An axle housing is bolted to the outside of a 5 mm aluminium hull wall. Design the piece inside that wall that takes its bolts and spreads their load.

Measure from the axle's axis, on the wall's inner face. The housing's 54 mm spigot comes through the wall and stands at least 6 mm proud inside. Four M6 × 25 screws arrive 34 mm fore and aft and 21 mm above and below the axis, after 17 mm of housing and wall. The housing slides 2 mm each way in slots to tension a belt, and your piece moves with it.

A pulley with a 60 mm flange already hangs inside when the housing goes in. Only 10 mm is free between that flange and the spigot's end. The hull floor lies 34 mm below the axis. Wheel loads pull up to 1.2 kN on a screw. The place is damp. Quantity: 100 a year, four to a rover.

A closed ring would have to be held behind the pulley while the housing goes in, because it cannot pass the 60 mm flange afterwards. So the plate is a fork, open at the bottom and 54.4 mm wide, which drops over the spigot from above, between flange and wall.

I choose S235 steel, 6 mm thick. That gives the M6 threads one diameter of engagement in steel, and the screws reach 8 mm past the wall, so every thread is used. The thickness also matches the spigot's 6 mm.

The plate is 86 mm wide, which leaves legs 15.8 mm wide round the threads. Its feet end 30 mm below the axis, 4 mm clear of the floor. Above the bore, 10.8 mm of plate joins the legs. The outline is laser-cut, the four holes are drilled and tapped in a jig, and zinc plating protects it from damp.

The part in CadQuery (millimetres):

```python
"""Backing plate. Drops over a housing's spigot, stiffens the wall and takes the bolts."""

import cadquery as cq

HOUSING_SPIGOT = 54
PAD_L = 86
PAD_H = 62
PAD_R = 6
PAD_BOLTS = (68, 42)
BACKING_T = 6
BACKING_TOP = 38

x, fork, foot = PAD_L / 2, HOUSING_SPIGOT / 2 + 0.2, 1 - PAD_H / 2

plate = (
    cq.Workplane("XY")
    .moveTo(fork, 0)
    .lineTo(fork, foot)
    .lineTo(x, foot)
    .lineTo(x, BACKING_TOP)
    .lineTo(-x, BACKING_TOP)
    .lineTo(-x, foot)
    .lineTo(-fork, foot)
    .lineTo(-fork, 0)
    .threePointArc((0, fork), (fork, 0))
    .close()
    .extrude(BACKING_T)
)

# Fork mouth, feet and top corners
plate = plate.edges("|Z and <Y").filter(lambda e: abs(e.Center().x) < x - 1).fillet(2)
plate = plate.edges("|Z and <Y").filter(lambda e: abs(e.Center().x) > x - 1).fillet(PAD_R)
plate = plate.edges("|Z and >Y").fillet(2 * PAD_R)

# Bolt holes
plate = (
    plate.faces(">Z")
    .workplane(origin=(0, 0, 0))
    .rarray(*PAD_BOLTS, 2, 2)
    .hole(6)
)

result = plate
```
